A mixing drum's lid carries a magnet, and a safety switch on the drum has to see it. Please design what holds the switch.

Radii are from the drum's axis, heights from the switch's axis, which points at the drum. The drum is 2 mm stainless sheet, outside radius 295. The lid's skirt has radius 300 and reaches 9 below the axis. The magnet, 16 in diameter, stands out to radius 308. The lid turns 6° and then lifts straight off. A hoop round the drum reaches radius 305, with its top 56 below the axis.

The switch is an M12 x 1 threaded barrel, held by two thin nuts 17 across flats and 4 thick. Its tip belongs at radius 313. Expect wet putty, hosing and knocks from bags. 200 a year.

The lid must come off upward, so nothing may lie over the skirt or the magnet. The bracket starts below the skirt, steps outward and comes up outside the magnet.

It is a strip of 4 mm 304, 26 mm wide, with two bends of inside radius 4, and it is welded to the drum. Its foot ends 50 mm below the switch's axis, 6 above the hoop. The step's upper face lies 30 below the axis, which leaves 21 mm under the skirt. The upright's inner face is at radius 322, 14 mm outside the magnet. The inner nut takes 4 of those, and the outer nut seats at radius 326.

The hole is 12.3 mm for the M12 barrel. The nuts set the tip to radius 313, so the bends need no fine tolerance. Stainless lets it be welded to the drum and passivated with it.

The bags set the strip's thickness. A 25 kg bag that leans its weight on the switch pushes it inward with 245 N, 32 mm above the step's middle. That is 7840 N mm on a section modulus of 26 x 4² / 6 = 69.3 mm³, or 113 MPa, and 304 yields at about 210. A 2 mm strip would see 440 MPa, and would yield at about 117 N.

The upright's two top corners are rounded to 5 mm, since square ones would cut hands and bags. All edges are deburred before welding.

The model, in CadQuery:

```python
"""Sensor bracket."""

import cadquery as cq

DRUM_D = 590
SENSOR_BRACKET_T = 4  # bears a 25 kg bag that leans on the switch
SENSOR_R = 322

SENSOR_DROP = 34  # from the switch's axis to the step's lower face

t = SENSOR_BRACKET_T
r = SENSOR_BRACKET_T  # inside radius of the bends
x0 = DRUM_D / 2
x1 = SENSOR_R + t

bracket = (
    cq.Workplane("XZ")
    .moveTo(x0 + t, -SENSOR_DROP - 16)
    .lineTo(x0 + t, -SENSOR_DROP - r)
    .tangentArcPoint((r, r))
    .lineTo(x1 - r - t, -SENSOR_DROP)
    .tangentArcPoint((r + t, r + t))
    .lineTo(x1, 12)
    .lineTo(x1 - t, 12)
    .lineTo(x1 - t, -SENSOR_DROP + t + r)
    .tangentArcPoint((-r, -r))
    .lineTo(x0 + t + r, -SENSOR_DROP + t)
    .tangentArcPoint((-r - t, -r - t))
    .lineTo(x0, -SENSOR_DROP - 16)
    .close()
    .extrude(13, both=True)
)
# the upright's top corners, which hands and bags meet
bracket = bracket.edges("|X").edges(">Z").fillet(5)

hole = cq.Workplane("YZ", origin=(SENSOR_R, 0, 0)).circle(12.3 / 2).extrude(SENSOR_BRACKET_T)

result = bracket.cut(hole)
```
